Two plug connections join a robot's wrist wiring to the main looms inside the forearm, and they need a holder that stops them rattling and takes the twist of the looms. A cast rib offers two M4 threads, 11 mm apart along the arm and 26 mm below its roll axis; the sockets, 22 mm long and 30 × 11 and 29 × 9 mm in section, are to lie back to back at the height of that axis, with a Ø6 loom entering each from the elbow side. The opening is 42 mm long, 3.6 mm cable ties are available, a 30 N tug must do no harm, and 500 are needed a year.

Sockets lying back to back suggest a thin plate between them. In 2 mm DC01, laser cut, tumbled and zinc plated, it stays flat and needs no bend.

A foot 22 mm wide takes the two screws. Above it the plate reaches out both ways, because a tie can only close round a part that stands free of the foot. Away from the elbow, a tongue 31 mm high backs the sockets, so one tie clamps both. Toward the elbow, a tongue 8 mm high lets a second tie pull the two looms close together, which keeps the twist off the contacts.

The whole is 38 mm long and passes the 42 mm opening. A 30 N tug at the axis, 26 mm above the screws, gives 780 N mm. If it pulls square to the plate, that is 90 MPa at the screws, where their holes leave 13 of the foot's 22 mm; DC01 yields at 140 MPa or more, so the plate springs back.

CAD program (FreeCAD, mm):

```python
"""Plug plate."""

import math
import FreeCAD as App
import Part
from FreeCAD import Vector

CLEAR = {3: 3.4, 4: 4.5, 5: 5.5, 6: 6.6, 8: 9}
RIB_SCREWS_Z = -26
TIE_T = 2
TIE_HALF = 11
TIE_SCREWS = [(0, -5.5), (0, 5.5)]


def outline(points):
    """A face through corners (x, y) or (x, y, radius)."""
    stops = []
    for before, here, after in zip(points[-1:] + points[:-1], points, points[1:] + points[:1]):
        p = Vector(*here[:2])
        if len(here) == 2 or not here[2]:
            stops.append([p])
            continue
        a, b = (Vector(*before[:2]) - p).normalize(), (Vector(*after[:2]) - p).normalize()
        half = a.getAngle(b) / 2
        stops.append([p + a * (here[2] / math.tan(half)), p + (a + b).normalize() * (here[2] / math.sin(half) - here[2]), p + b * (here[2] / math.tan(half))])
    edges = []
    for here, after in zip(stops, stops[1:] + stops[:1]):
        if len(here) == 3:
            edges.append(Part.Arc(*here).toShape())
        if (after[0] - here[-1]).Length > 1e-6:
            edges.append(Part.LineSegment(here[-1], after[0]).toShape())
    return Part.Face(Part.Wire(edges))


RIB_SCREWS = [(x, RIB_SCREWS_Z) for _, x in TIE_SCREWS]


def pierced(edge, *holes):
    """A flat outline with round holes: each is a diameter and its places."""
    flat = edge
    for d, places in holes:
        for x, y in places:
            flat = flat.cut(Part.Face(Part.Wire(Part.makeCircle(d / 2, Vector(x, y, 0)))))
    return flat.Faces[0]


PLUG_PLATE_HALF = 19
TONGUE = 4
WIDE_TONGUE = 15.5


def plug_plate_flat():
    """Its x runs toward the elbow. The looms are tied to the narrow tongue, and the plugs to the wide one."""
    half, wide, foot = PLUG_PLATE_HALF, WIDE_TONGUE, RIB_SCREWS_Z - 6
    edge = [(TIE_HALF, foot, 3), (TIE_HALF, -TONGUE, 1), (half, -TONGUE, 1), (half, TONGUE, 1), (TIE_HALF, TONGUE, 1), (TIE_HALF, wide, 3), (-half, wide, 2), (-half, -wide, 2), (-TIE_HALF, -wide, 1), (-TIE_HALF, foot, 3)]
    return pierced(outline(edge), (CLEAR[4], RIB_SCREWS))


result = plug_plate_flat().extrude(Vector(0, 0, TIE_T))
Part.show(result)
```
